- One of two long members that form the base of a welding positioner. It carries half of a column at each end.
- Datum: the rail's head end, and the centre line of its top face.
- The columns' seats lie on the top face from 5 to 247 mm and from 3,031 to 3,243 mm.
- Four threaded bosses, 19.05 mm in diameter and 18 mm long, are welded in flush with the top face at 1,089, 1,299, 1,989 and 2,199 mm, 12.3 mm outboard of the centre line. They hold two lifting loops.
- Both ends are closed by welded caps.
- Worst load: the machine hangs from the loops, at 1,194 and 2,094 mm, with 1.6 kN on the rail at the middle of each seat.
- Room: 3,400 mm long and 100 mm high.
- Indoors, painted with the base. 300 a year.

The lift is the worst load. The head end hangs 1,068 mm outside its loop, so the rail bends with 1.6 kN × 1.07 m = 1.7 kN m. An 82.55 mm square tube with a 6.35 mm wall has a section modulus of about 43,600 mm³, which gives some 40 MPa, far below S235's yield.

The tube is sawn to 3,250 mm, which covers both seats with a few millimetres to spare. Its flat top takes them without packing.

A 6.35 mm wall is too thin to hold a lifting thread, hence the bosses. Each gets a 19.05 mm hole through the top wall, countersunk to 26 mm so that the weld fills the cone and leaves the face flat for the loop.

With both ends capped, hot air would blow through the last weld. A 6 mm vent in the underside lets it out.

The model, in FreeCAD:

```python
"""Right rail.

The origin is at mid-length, on the tube's axis: x runs toward the tail, z up, and outboard is -y.
The brief's datum, the head end at the top face's centre line, is at x = -1625, y = 0, z = 41.275.
"""

import FreeCAD as App
import Part
from FreeCAD import Vector

UP = Vector(0, 0, 1)
DOWN = Vector(0, 0, -1)
BASE_L, BASE_W, BASE_MID = 3250, 530, -19
RAIL, RAIL_WALL, RAIL_R = 82.55, 6.35, 8
RAIL_X = (BASE_W - RAIL) / 2
VENT_D = 6  # lets the air out of a closed tube as it is welded
RAIL_VENT = [Vector(BASE_L / 4, 0, -RAIL / 2)]
LOOP_X, LOOP_Y = 236, 450
LOOP_SCREWS = 210
LOOP_BOSS_D = 19.05


def rail_holes(side):
    """For the fork loops' bosses; the countersink takes the weld."""
    return [Vector(s * LOOP_Y + x - BASE_MID, side * (RAIL_X - LOOP_X), RAIL / 2)
            for s in (-1, 1) for x in (-LOOP_SCREWS / 2, LOOP_SCREWS / 2)]


def drill(piece, spots, d, depth, out, countersink=None):
    """Cuts like holes into one face of the piece. "out" is the face's normal."""
    for spot in spots:
        piece = piece.cut(Part.makeCylinder(d / 2, depth, spot, -out))
        if countersink:
            piece = piece.cut(Part.makeCone(countersink / 2, d / 2, (countersink - d) / 2, spot, -out))
    return piece


def rounded_bar(width, height, radius):
    bar = Part.makeBox(BASE_L, width, height, Vector(-BASE_L / 2, -width / 2, -height / 2))
    return bar.makeFillet(radius, [e for e in bar.Edges if abs(e.Length - BASE_L) < 0.01])


side = 1

part = rounded_bar(RAIL, RAIL, RAIL_R).cut(
    rounded_bar(RAIL - 2 * RAIL_WALL, RAIL - 2 * RAIL_WALL, RAIL_R - RAIL_WALL))
part = drill(part, rail_holes(side), LOOP_BOSS_D, RAIL_WALL, UP, countersink=LOOP_BOSS_D + 7)
part = drill(part, RAIL_VENT, VENT_D, RAIL_WALL, DOWN)

result = part
Part.show(result)
```
